We need a clamp that holds a crane-type rail down on its support pad and lets the fitter push the rail sideways into line. Two face each other at every support; with 3,600 a year, left and right should be the same piece.

Take the axis of the M10 hold-down screw as datum. The rail's foot is 10 mm thick and its edge is 17 mm away, but may end up 5 mm nearer or farther. The seat beside the foot is level with the foot's underside and reaches 25 mm behind the screw. The screw pulls with 10 kN, and its head is 10 mm high. On one side of the rail a drive gear passes over the clamp, 32 mm above the foot's underside. On the other side, at the track's ends, a stop is bolted to the rail's web and moves with it: its face is 29 mm from the screw, it begins 12 mm above the foot's underside, and it overlaps the clamp's width from 15 mm off centre outward, on the left or the right. The rail must be adjustable with the clamps in place. Expect dust and spatter.

The gear overhead sets the height: 18 mm of clamp and 10 mm of screw head leave 4 mm. I saw the piece from S235 flat bar, 49 x 40 x 18, and mill it from below.

A step 10 mm high forms the nose. It reaches 27 mm from the screw, so it overlaps the foot by 10 mm, and the shoulder at 12 mm leaves the 5 mm for adjustment. A 1 mm relief under the middle makes the clamp bear only on nose and heel, as a bridge.

At the track's ends a nose with square corners misses the full adjustment: its corner meets the stop on the web after 2 mm, 3 mm short. So both front corners of the nose are cut away, 8 mm wide and 5 mm long; that leaves 2 mm to the stop with the rail fully over. The cuts end 10 mm short of the nose's root, which keeps its 40 mm width.

The worst case is a foot 5 mm farther away. With contacts then about 24.5 and 17 mm from the screw, the nose takes 41% of 10 kN. Its 8 mm root, 12.5 mm from that contact, sees about 120 MPa.

Beside the M10 hole, 13 mm off centre, an M6 thread runs toward the foot's edge, 6 mm up. A screw in it pushes the rail. Only the first 14 mm is threaded; the rest is a 6.6 mm clearance hole from the back. At 7 mm up the screw runs out under the nose with no gap, since 7 mm and its 3 mm radius make the step's 10 mm. The hole at 6 mm gives 1 mm there and still leaves 1 mm under the screw's 10 mm head.

The model, in OpenSCAD:

```openscad
// Rail clamp.

$fn = 96;

CLEAR_M6 = 6.6;
CLEAR_M10 = 11;
RAIL_FOOT_T = 10;
CLAMP_NOSE = 27;
CLAMP_TAIL = 22;
CLAMP_W = 40;
CLAMP_H = 18;
CLAMP_HEEL = 12;
CLAMP_RELIEF = 1;
CLAMP_CORNER = [5, 8];  // length and width cut off the nose's front corners, to clear the stop on the rail's web
PUSH_AT = [13, 6];
PUSH_D = 6;
PUSH_THREAD = 14;
eps = 0.01;

// The clamp's side view: x along the clamp, y up.
module side() {
    polygon([
        [-CLAMP_NOSE, RAIL_FOOT_T],
        [-CLAMP_HEEL, RAIL_FOOT_T],
        [-CLAMP_HEEL, CLAMP_RELIEF],
        [CLAMP_HEEL, CLAMP_RELIEF],
        [CLAMP_HEEL, 0],
        [CLAMP_TAIL, 0],
        [CLAMP_TAIL, CLAMP_H],
        [-CLAMP_NOSE, CLAMP_H]
    ]);
}

// Blind hole that ends in the drill's point, going up from z = 0.
module drilled(d, depth) {
    rotate_extrude()
        polygon([
            [0, -eps],
            [d / 2, -eps],
            [d / 2, depth],
            [0, depth + 0.3 * d]
        ]);
}

// it bridges from the nose, toward -x on the rail's foot, to the heel on the pad
module clamp() {
    difference() {
        rotate([90, 0, 0])
            linear_extrude(CLAMP_W, center = true)
                side();

        // the nose's front corners
        for (s = [0, 1])
            mirror([0, s, 0])
                translate([-CLAMP_NOSE - eps, CLAMP_W / 2 - CLAMP_CORNER[1], -eps])
                    cube([CLAMP_CORNER[0] + eps, CLAMP_CORNER[1] + eps, CLAMP_H + 2 * eps]);

        // clamping bolt
        translate([0, 0, -eps])
            cylinder(d = CLEAR_M10, h = CLAMP_H + 2 * eps);

        // push screw: thread from the heel, clearance from the tail
        translate([-CLAMP_HEEL - eps, PUSH_AT[0], PUSH_AT[1]])
            rotate([0, 90, 0])
                cylinder(d = PUSH_D, h = PUSH_THREAD + eps);
        translate([CLAMP_TAIL, PUSH_AT[0], PUSH_AT[1]])
            rotate([0, -90, 0])
                drilled(CLEAR_M6, CLAMP_TAIL + CLAMP_HEEL - PUSH_THREAD);
    }
}

clamp();
```
